Top closure of a grating monochromator, which also carries the grating's worm drive. 600 a year. Datum: shaft axis at the lid's underside, z up, mm.

- Closes a box from x -65 to 100, y -86 to 40, light-tight, on 4 mm dowels at (-61, 10), (96, -60).
- M6 cap screws at (-57, -78), (92, 32), (-57, 32), (92, -78). A motor lies over (92, 32), its underside at z 12.
- Upper shaft bearing 19 x 6, free to slide, with a 0.6 mm wave washer above it.
- The shaft is 39 across up to 1 below the lid; the worm wheel's hub, 18 across, turns 1 above it.
- A mirror mount hangs below: 3 mm dowels (19.0, -35.2), (34.2, -63.3), M3 at (22.4, -41.3).
- The worm's bracket stands on top at z 10, M4 at (±16, 62.5). Tooth force up to 225 N along x, 23 above that face.
- A 3 mm spring pin at (13.2, -14.6) and a switch on M3 at (0, -20.5), (0, -39.5) stand on top.

The lid carries a bearing, a mirror and a drive whose mesh depends on where they stand, so it is a 10 mm aluminium plate rather than a sheet cover. The outline is laser-cut; the bearing seat and dowel holes are then cut in one set-up.

The box ends at y 40 but the bracket's screws stand at 62.5, so the lid overhangs to y 70.

The bearing seat is 6.6 mm deep: 6 for the bearing and 0.6 for the washer. At 19.01 mm it lets the bearing slide, so the washer can preload the shaft. A 15 mm hole lets the shaft out. The hub covers it from above and the shaft's 39 mm body from below, each 1 mm off, so light has no straight way in.

Two diagonal screw heads are sunk 7 mm, which puts a 6 mm head below the surface and clear of the motor; the other two are sunk only 2. Threads and pin holes are blind, so no light comes in through them. The bracket's M4 threads are 7.2 mm deep. Black anodised.

The model, in CadQuery:

```python
"""Monochromator lid."""

import math
import cadquery as cq

UP, DOWN = 1, -1
PITCH = {2.5: 0.45, 3: 0.5, 4: 0.7, 5: 0.8, 6: 1.0, 8: 1.25}
CLEAR = {2.5: 2.9, 3: 3.4, 4: 4.5, 6: 6.6}
PRESS, SLIP, LEAD = -0.01, 0.03, 0.4


def polar(r, angle, centre=(0, 0)):
    return centre[0] + r * math.cos(math.radians(angle)), centre[1] + r * math.sin(math.radians(angle))


def pair(centre, pitch, angle=0):
    return [polar(s * pitch / 2, angle, centre) for s in (-1, 1)]


SENSOR_PITCH = 19
DEVIATION = 61.6
OUTER_ARM = 100
MIRROR_REACH = 60
CELL_X = (-65, OUTER_ARM)
CELL_Y = (-86, 40)
LID = 10
Y_LID = 70
CELL_CORNERS = [(x, y) for x in (CELL_X[0] + 8, CELL_X[1] - 8) for y in (CELL_Y[0] + 8, CELL_Y[1] - 8)]
STACK_SCREWS, CELL_BOLTS, STACK_SINK, BOLT_SINK = CELL_CORNERS[::3], CELL_CORNERS[1:3], 7, 2
CELL_DOWELS = [(CELL_X[0] + 4, 10), (CELL_X[1] - 4, -60)]
MOUNT_DOWELS = (-20, 12)
MOUNT_SCREW = -13
WORM_MODULE = 0.8
WORM_D = 12
WHEEL_TEETH = 100
WHEEL_R = WORM_MODULE * WHEEL_TEETH / 2
Y_WORM = WHEEL_R + WORM_D / 2
BRACKET_SCREWS, GRATING_FLAG = pair((0, Y_WORM + 16.5), 32), (30, -90)
WHEEL_SPRING = dict(wire=1, radius=10, turns=5, pitch=1.1, leg=22, legs=-1, free=90)  # 50 N mm keep the wheel on one flank of the worm
SPRING_TURN, SPRING_REACH = 246, 18


def holes(points, way, *steps, lead=0, point=False):
    """Cutters for holes that enter the lid's face which looks the given way. steps: (diameter, depth), widest first."""
    d = steps[0][0]
    profile = [(0, 0), *([(d / 2 + lead, 0), (d / 2, -lead)] if lead else [(d / 2, 0)])]
    for (d, depth), after in zip(steps, [*steps[1:], None]):
        profile += [(d / 2, -depth), (after[0] / 2, -depth) if after else (0, -depth - point * d / 2 * math.tan(math.radians(20)))]
    cutter = (
        cq.Workplane("XZ")
        .polyline([(r, way * z) for r, z in profile])
        .close()
        .revolve(360, (0, 0, 0), (0, 1, 0))
        .val()
    )
    return (
        cq.Workplane("XY", origin=(0, 0, LID if way == UP else 0))
        .pushPoints(points)
        .eachpoint(lambda loc: cutter.moved(loc), True)
    )


def tapped(points, way, m, depth):
    """Blind threads, drilled two pitches deeper."""
    return holes(points, way, (m, depth), (round(m - PITCH[m], 2), depth + 2 * PITCH[m]), point=True)


def dowelled(points, way, d, depth):
    """Blind reamed holes."""
    return holes(points, way, (d, depth), (round(d - 0.2, 1), depth + 1), point=True)


def by_mirror(distances):
    """Points given from the mirror's centre, along its line to the shaft."""
    return [polar(MIRROR_REACH + x, -DEVIATION) for x in distances]


MOUNT_PINS, MOUNT_HOLE = by_mirror(MOUNT_DOWELS), by_mirror([MOUNT_SCREW])
ANCHOR_PIN = polar(
    -SPRING_REACH,
    SPRING_TURN - 90,
    polar(WHEEL_SPRING["radius"] - (3 + WHEEL_SPRING["wire"]) / 2, SPRING_TURN),
)


def lid_plate():
    return (
        cq.Workplane("XY", origin=(CELL_X[0], CELL_Y[0], 0))
        .box(CELL_X[1] - CELL_X[0], Y_LID - CELL_Y[0], LID, centered=False)
        .edges("|Z")
        .fillet(4)
        .cut(holes([(0, 0)], DOWN, (19 - PRESS, 6.6), (15, LID), lead=LEAD))
        .cut(holes(STACK_SCREWS, UP, (11, STACK_SINK), (CLEAR[6], LID)))
        .cut(holes(CELL_BOLTS, UP, (11, BOLT_SINK), (CLEAR[6], LID)))
        .cut(dowelled(CELL_DOWELS, DOWN, 4 + SLIP, 6))
        .cut(dowelled(MOUNT_PINS, DOWN, 3 + PRESS, 4))
        .cut(tapped(MOUNT_HOLE, DOWN, 3, 6.5))
        .cut(dowelled([ANCHOR_PIN], UP, 3 + PRESS, 5))
        .cut(tapped(BRACKET_SCREWS, UP, 4, 7.2))
        .cut(tapped(pair(polar(*GRATING_FLAG), SENSOR_PITCH, GRATING_FLAG[1]), UP, 3, 6.5))
    )


result = lid_plate()
```
